Design the sun gear of a three-planet reducer in a wheel hub. It has no bearings: it floats, so that the planets share the load.

The planets' gears have 42 teeth, module 1, 20°, shift −0.45. They stand 26 mm from the sun's axis and reach from −10.9 to −2.9 mm along it, measured from the wheel's middle. The ratio is 4.2.

At each end a hexagon socket, 7.2 mm across flats and 7.5 deep, takes the sun. One opens at +4 and faces the brake, the other opens at −12 and faces the motor side. Behind each hexagon a round hole of 7.2 mm diameter goes 2 mm deeper. Motor torque of up to 6.1 Nm comes in at the first, and 4 Nm of brake torque at the second.

It runs in grease at 3,000 rpm. 400 a year.

The ratio gives 10 teeth. So few would be undercut without a shift; +0.45 avoids that, and because it cancels the planets' −0.45 the centres stay at 26 mm.

The shift makes the tips narrow. I turn them down from 12.9 to 12.6 mm, which leaves a land of 0.44 mm, so a thin case doesn't harden the tip right through. The material is 16MnCr5, hobbed and case hardened.

The teeth are 8.6 mm wide, 0.3 more than the planets' gears at each end. The shaft can float 0.3 mm endwise and still cover them. The necks are 8 mm, under the 8.4 mm tooth root, so the hob runs out freely.

Both ends are hexagons, 7 mm across flats and 7.5 long, loose by 0.2 mm in their sockets. At 6.1 Nm a 7 mm round core would see 91 MPa. A 6 mm nose on each end goes into the round hole behind the socket and limits the end float.

The model, in build123d:

```python
"""Sun shaft."""

from math import acos, cos, degrees, hypot, pi, radians, sin, tan
from build123d import *

LEAD = 0.5  # lead-in chamfer
EDGE = 0.3  # broken edge
PRESSURE_ANGLE = 20


def polar(r, angle):
    return (r * cos(radians(angle)), r * sin(radians(angle)))


def spaced(count, start=0):
    return [start + k * 360 / count for k in range(count)]


def tip_d(gear):
    return gear["module"] * (gear["teeth"] + 2 + 2 * gear["shift"])


SUN_TEETH = dict(module=1, teeth=10, shift=0.45, backlash=0.06)
SUN_TIP_D = tip_d(SUN_TEETH) - 0.3  # topped, for a land of 0.44
GEAR_ROOM, GEAR_END, GEAR_STEP = 12, 10.9, -2.9
SUN_HEX, SUN_HEX_L, SUN_NECK_D, SUN_NOSE, SUN_FLOAT = 7, 7.5, 8, (6, 2.2), 0.3
SUN_SOCKET = (SUN_HEX + 0.2, 7.5, 9.5)  # across flats, depth, depth of its pilot hole
COUPLING_BOSS = (15, 4)
SUN_ENDS = (SUN_FLOAT - GEAR_ROOM - SUN_SOCKET[2], COUPLING_BOSS[1] + SUN_SOCKET[2] - SUN_FLOAT)
SUN_HEX_ENDS, SUN_FACES = (SUN_ENDS[0] + SUN_NOSE[1], SUN_ENDS[1] - SUN_NOSE[1]), (-GEAR_END - SUN_FLOAT, GEAR_STEP + SUN_FLOAT)
SUN_SHAFT = (
    [(SUN_NOSE[0], SUN_ENDS[0], LEAD), (SUN_NOSE[0], SUN_HEX_ENDS[0]), (SUN_NECK_D, SUN_HEX_ENDS[0], LEAD), (SUN_NECK_D, SUN_FACES[0]), (SUN_TIP_D, SUN_FACES[0], EDGE),
     (SUN_TIP_D, SUN_FACES[1], EDGE), (SUN_NECK_D, SUN_FACES[1]), (SUN_NECK_D, SUN_HEX_ENDS[1], LEAD), (SUN_NOSE[0], SUN_HEX_ENDS[1]), (SUN_NOSE[0], SUN_ENDS[1], LEAD)], [])


def chamfered(points):
    """A closed half section as (radius, height), with its chamfers cut."""
    flat = [Vector(p[0] / 2, p[1]) for p in points]
    out = []
    for k, point in enumerate(points):
        near = (flat[k - 1], flat[(k + 1) % len(flat)])
        cut = [flat[k] + (n - flat[k]).normalized() * point[2] for n in near] if len(point) > 2 else [flat[k]]
        out += [(v.X, v.Y) for v in cut if not out or hypot(v.X - out[-1][0], v.Y - out[-1][1]) > 1e-6]
    return out


def closed(outside, bore):
    """Outside and bore of a turned piece as one outline; where there is no bore, it closes on the axis."""
    bottom = [(0, outside[0][1])] if not bore or bore[0][0] == 0 else []
    return chamfered([*outside, *(bore[::-1] or [(0, outside[-1][1])]), *bottom])


def half_section(outside, bore=()):
    return Face(Wire.make_polygon([(r, 0, z) for r, z in closed(outside, bore)]))


def flank(module, teeth, shift, backlash, radius):
    """Half the angle that an involute tooth spans at this radius."""
    alpha = radians(PRESSURE_ANGLE)
    roll = acos(min(1, module * teeth / 2 * cos(alpha) / radius))
    half = (pi / 2 + 2 * shift * tan(alpha) - backlash / module) / teeth
    return degrees(half + tan(alpha) - alpha - tan(roll) + roll)


def gear_face(gear, z, root_d=None, top_d=None):
    """The outline of a spur gear at height z, with a tooth on +x."""
    root = (root_d or tip_d(gear) - 4.5 * gear["module"]) / 2
    tip = (top_d or tip_d(gear) + 0.02) / 2
    foot = max(root, gear["module"] * gear["teeth"] / 2 * cos(radians(PRESSURE_ANGLE)))
    step, edges = 360 / gear["teeth"], []

    def at(radius, middle, side):
        return (*polar(radius, middle + side * flank(**gear, radius=radius)), z)

    for middle in spaced(gear["teeth"]):
        for side in (-1, 1):
            edges.append(Edge.make_three_point_arc(*(at(r, middle, side) for r in (foot, (foot + tip) / 2, tip))))
            if foot > root:
                edges.append(Edge.make_line(at(root, middle, side), at(foot, middle, side)))
        edges.append(Edge.make_three_point_arc(at(tip, middle, -1), (*polar(tip, middle), z), at(tip, middle, 1)))
        edges.append(Edge.make_line(at(root, middle, 1), at(root, middle + step, -1)))
    return Face(Wire.combine(edges)[0])


def cut_teeth(gear, z0, z1):
    gaps = Face(Wire.make_circle(tip_d(gear) / 2 + 1, Plane.XY.offset(z0))) - gear_face(gear, z0)
    extrude(gaps, z1 - z0, dir=(0, 0, 1), mode=Mode.SUBTRACT)


def hexagon(across, z, length):
    """Cuts a shaft to a hexagon, from z on."""
    with BuildSketch(Plane.XY.offset(z)) as waste:
        Circle(across)
        RegularPolygon(across / 2, 6, major_radius=False, mode=Mode.SUBTRACT)
    extrude(waste.sketch, length, mode=Mode.SUBTRACT)


with BuildPart() as part:
    revolve(half_section(*SUN_SHAFT), Axis.Z)
    hexagon(SUN_HEX, SUN_HEX_ENDS[0], SUN_HEX_L)
    hexagon(SUN_HEX, SUN_HEX_ENDS[1], -SUN_HEX_L)
    cut_teeth(SUN_TEETH, *SUN_FACES)

result = part.part
```
